- Joins a hydraulic leg's tubular tail to the ball it stands on, and carries the stroke sensor inside the tail.
- Datum: the ball's neck face, z up the leg.
- Ball neck: 64 diameter, with a pilot of 44.96 that stands 3 high. An M30 x 2 stud comes out of it; its 36 mm collar must stop at z = 3.5. It is tensioned to 280 kN.
- Tail: end face at z = 32, 155 outside, 108 bore, twelve M10 threads on a 130 circle.
- Sensor: flange of 60 diameter at z = 35, three M5 screws on a 46 circle.
- The tail's air space must breathe and drain downward. The leg leans 38° from upright when parked.
- Leg force: 78.5 kN both ways, 250 kN once in a runaway.
- The ball swings 20° each way from parked about its centre, 70 below the neck's face. At the strokes' ends the leg stands up to 26.8° off the axis of the joint's ring, and the plate must still clear that ring. It is 184 outside and, with the leg square to it, has its top 34 below the neck's face. 120 needed a year.

At 280 kN the neck presses on a narrow ring, between about 47 and 63 mm: 1,382 mm², or 203 MPa. S355 would bear that; the bending calls for 42CrMo4. In the runaway the screws pull 250 kN at a radius of 65 mm against the stud's thread at 15. Reckoned as a stiff ring, the plate then sees about 400 MPa at the thread's bore, where S355 yields at some 345 and quenched and tempered 42CrMo4 at 550 or more. The part is a disc, so it is turned and tapped on the lathe, then drilled from both sides.

It is 35 mm thick. A recess of 45 mm, 3.5 mm deep, centres the ball's pilot, and its floor stops the stud's collar. The M30 x 2 thread runs on through the plate. As the stud is pulled harder than the worst 250 kN, the neck never lifts.

Toward the tail a spigot of 107.9 mm, 3 mm high, centres the plate, and its top carries the sensor on three M5 threads. Twelve M10 screws at about 37 kN each hold 450 kN. Their heads are sunk 16 mm from below.

The underside is coned from 112 to 155 mm. With the leg 26.8° off the ring's axis, the 112 mm edge comes down to 70 cos 26.8° - 56 sin 26.8° = 37.2 mm above the ball's centre, 1.2 mm clear of the ring's top at 36. An M10 x 1 hole 43 mm off the axis takes a porous breather plug. The plate is fitted with this hole on the leg's low side, so that the tail drains.

The model, in CadQuery:

```python
"""Foot plate. z runs up the leg from the ball's centre, so the neck's face, the brief's datum, lies at z = 70; x points to the leg's low side."""

import math
import cadquery as cq

NECK_END = 70
NECK_PILOT_D, NECK_PILOT = 45, 3
STUD_D = 30
FOOT_D, FOOT_TOP, FOOT_PCD, FOOT_CONE = 155, 102, 130, (112, 12)
FOOT_BORE, PILOT_H, BREATHER_R = 108, 3, 43
TAIL_PLAY = 0.1
LEG_SCREWS = 12
LVDT_PCD = 46

SCREW_CLEARANCE, SCREW_SEAT_D, SCREW_SEAT = 11, 18, 16
BREATHER_D, BREATHER_CORE, BREATHER_THREAD = 10, 9, 8
LVDT_D, LVDT_CORE, LVDT_THREAD, LVDT_DEPTH = 5, 4.2, 9, 11.4

STUD_SEAT = NECK_PILOT + 0.5
LVDT_Z = FOOT_TOP + PILOT_H
SPIGOT_R = (FOOT_BORE - TAIL_PLAY) / 2

# the turned blank, with its edges broken
foot = (
    cq.Workplane("XZ")
    .polyline([
        (NECK_PILOT_D / 2 + 1, NECK_END),
        (FOOT_CONE[0] / 2, NECK_END),
        (FOOT_D / 2, NECK_END + FOOT_CONE[1]),
        (FOOT_D / 2, FOOT_TOP - 0.5),
        (FOOT_D / 2 - 0.5, FOOT_TOP),
        (SPIGOT_R, FOOT_TOP),
        (SPIGOT_R, LVDT_Z - 0.5),
        (SPIGOT_R - 0.5, LVDT_Z),
        (0, LVDT_Z),
        (0, NECK_END + STUD_SEAT),
        (NECK_PILOT_D / 2, NECK_END + STUD_SEAT),
        (NECK_PILOT_D / 2, NECK_END + 1),
    ])
    .close()
    .revolve(360, (0, 0, 0), (0, 1, 0))
)

# through holes: the stud's thread, the breather and the leg's screws
foot = (
    foot.copyWorkplane(cq.Workplane("XY", origin=(0, 0, LVDT_Z)))
    .pushPoints([(0, 0)])
    .hole(STUD_D)
    .pushPoints([(BREATHER_R, 0)])  # vents the tail housing, and drains it
    .hole(BREATHER_CORE)
    .polarArray(FOOT_PCD / 2, 180 / LEG_SCREWS, 360, LEG_SCREWS)
    .hole(SCREW_CLEARANCE)
)

# screw head seats and the breather's thread, from the neck's side
screw_seats = (
    cq.Workplane("XY", origin=(0, 0, NECK_END + SCREW_SEAT))
    .polarArray(FOOT_PCD / 2, 180 / LEG_SCREWS, 360, LEG_SCREWS)
    .circle(SCREW_SEAT_D / 2)
    .extrude(-(SCREW_SEAT + 0.5))
)
breather_thread = (
    cq.Workplane("XY", origin=(BREATHER_R, 0, NECK_END + BREATHER_THREAD))
    .circle(BREATHER_D / 2)
    .extrude(-(BREATHER_THREAD + 0.5))
)
foot = foot.cut(screw_seats).cut(breather_thread)

# blind threads for the LVDT, with the drill's point
lvdt_thread = (
    cq.Workplane("XZ", origin=(LVDT_PCD / 2, 0, LVDT_Z))
    .polyline([
        (0, 0.5),
        (LVDT_D / 2, 0.5),
        (LVDT_D / 2, -LVDT_THREAD),
        (LVDT_CORE / 2, -LVDT_THREAD),
        (LVDT_CORE / 2, -LVDT_DEPTH),
        (0, -LVDT_DEPTH - LVDT_CORE / 2 / math.tan(math.radians(59))),
    ])
    .close()
    .revolve(360, (0, 0, 0), (0, 1, 0))
)
for angle in (60, 180, 300):
    foot = foot.cut(lvdt_thread.rotate((0, 0, 0), (0, 0, 1), angle))

result = foot
```
